- Keeps a motor's winding from touching the walls of a stator slot.
- Slot, measured from the motor's axis: from 44.8 to 61 mm, 8.5 mm wide at the inner end and 17.2 at the outer, outer corners R1. The 3 mm mouth faces the axis.
- The core is 110 mm long, bare steel at both ends. The winding carries 380 V and needs 2.5 mm of surface between the slot's end and any wire.
- A wedge 8 mm wide and 2 thick later closes the mouth from inside; no gap may show past its edges.
- A winding needle enters through the mouth after the liner is in.
- Up to 130 °C, soaked in varnish.
- 12 a motor, 72,000 a year.

A folded film takes the least room from the copper. PET film 0.3 mm thick insulates 380 V with a wide margin and keeps its fold. 130 °C is about its long-term limit, so there is nothing in hand on temperature.

Blanks are cut on a steel-rule die and folded hot over a form into an open trough. The trough follows the slot's two sides and its back, with the outer corners at R1 so it lies against the steel.

Its legs run to 45.1 mm from the axis, right into the corners under the tooth tips. There they lap the edges of the wedge, and the mouth stays open for the needle. The liner is 115 mm long, so 2.5 mm stands out at each end of the core.

The part in CadQuery (millimetres):

```python
"""Slot liner."""

from math import cos, radians, sin
import cadquery as cq

SHEET = 0.5
SHEETS = 220
STACK_L = SHEET * SHEETS
SLOTS = 12
TOOTH_W = 15
SLOT_IN = 44.8
SLOT_OUT = 61
SLOT_R = 1
LINER_T = 0.3
CREEPAGE = 2.5
LINER_L = STACK_L + 2 * CREEPAGE


def polar(r, angle):
    return r * cos(radians(angle)), r * sin(radians(angle))


def slot_width(u, inset=0):
    """Half the width of a stator slot at the distance u from the axis, less a lining."""
    half = radians(180 / SLOTS)
    return (u * sin(half) - TOOTH_W / 2 - inset) / cos(half)


LINER_IN = SLOT_IN + LINER_T  # the legs run into the corners under the tooth tips, and lap the wedge's edges

tip_u, tip_v = polar(LINER_T, 180 / SLOTS - 90)
outer = [(LINER_IN, slot_width(LINER_IN)), (SLOT_OUT, slot_width(SLOT_OUT))]
inner = [(LINER_IN + tip_u, slot_width(LINER_IN) + tip_v), (SLOT_OUT - LINER_T, slot_width(SLOT_OUT - LINER_T, LINER_T))]
mirrored = lambda side: [(u, -v) for u, v in side]

# the inner corners are rounded first: the outer rounding would cut through them while sharp
liner = (
    cq.Workplane("XY")
    .polyline(outer + mirrored(outer)[::-1] + mirrored(inner) + inner[::-1])
    .close()
    .extrude(LINER_L)
    .edges("|Z").edges(">>X[-2]").fillet(SLOT_R - LINER_T)
    .edges("|Z").edges(">X").fillet(SLOT_R)
)

result = liner
```
